Wanted: the piece that carries a rubber bush below a gearbox, so that the bush can take the drive's reaction.

Set the datum on the bush's axis. A mild-steel plate, 10 mm thick, lies 49 mm above it and runs from 112 mm on one side to 46 mm on the other. The gearbox is bolted to that plate in two rows, 94 mm from the axis on the long side and 26 mm on the short side. The bush's outer sleeve is 38 mm in diameter and 20 mm long and must sit tight. Its inner sleeve stands 2 mm proud at each end, against a fixed support. Another plate lies 48 mm below the axis.

The bush passes on 4.5 kN, mainly parallel to the plate and reversing. The piece is never taken off the plate. Build rate: 120 a year.

The bush sets the thickness: 20 mm of plate supports its whole outer sleeve and keeps 2 mm from the fixed support. I plasma-cut the lug from S235, weld it to the plate, and bore the eye.

The bore is 37.94 mm, 0.06 mm under the sleeve, for a press fit, with a 0.5 mm lead-in. Around it is a 27 mm radius. The 8 mm walls give 4,500/(2 × 8 × 20) = 14 MPa, and the eye keeps well clear of the plate below.

The top edge is 135 mm long, from 99 mm on one side of the axis to 36 mm on the other. It thus passes both bolt rows and stiffens the plate between them. Straight flanks run from its ends to the eye.

The part in CadQuery (millimetres):

```python
"""Torque lug."""

from math import acos, atan2, cos, degrees, hypot, radians, sin
import cadquery as cq

LEAD_IN = 0.5
BUSH_PRESS = 0.06
FOOT_Z = -140
ARM_T = 10
EYE_X = 64
EYE_Z = -199
EYE_R = 27
LUG_T = 20
LUG_X0, LUG_X1 = -35, 100
EYE_BUSH_D = 38
EYE_BORE = EYE_BUSH_D - BUSH_PRESS


def polar(r, angle):
    return r * cos(radians(angle)), r * sin(radians(angle))


def tangent(point, centre, radius, side):
    """Where a line from the point touches the circle."""
    dx, dy = point[0] - centre[0], point[1] - centre[1]
    x, y = polar(radius, degrees(atan2(dy, dx) + side * acos(radius / hypot(dx, dy))))
    return centre[0] + x, centre[1] + y


def lug_outline():
    top = FOOT_Z - ARM_T - EYE_Z
    heel, toe = (LUG_X0 - EYE_X, top - 6), (LUG_X1 - EYE_X, top - 6)
    return (
        cq.Workplane("XY")
        .moveTo(heel[0], top)
        .lineTo(*heel)
        .lineTo(*tangent(heel, (0, 0), EYE_R, 1))
        .threePointArc((0, -EYE_R), tangent(toe, (0, 0), EYE_R, -1))
        .lineTo(*toe)
        .lineTo(toe[0], top)
        .close()
    )


lug = (
    lug_outline()
    .extrude(-LUG_T)
    .pushPoints([(0, 0)])
    .cskHole(EYE_BORE, EYE_BORE + 2 * LEAD_IN, 90)
)

result = lug
```
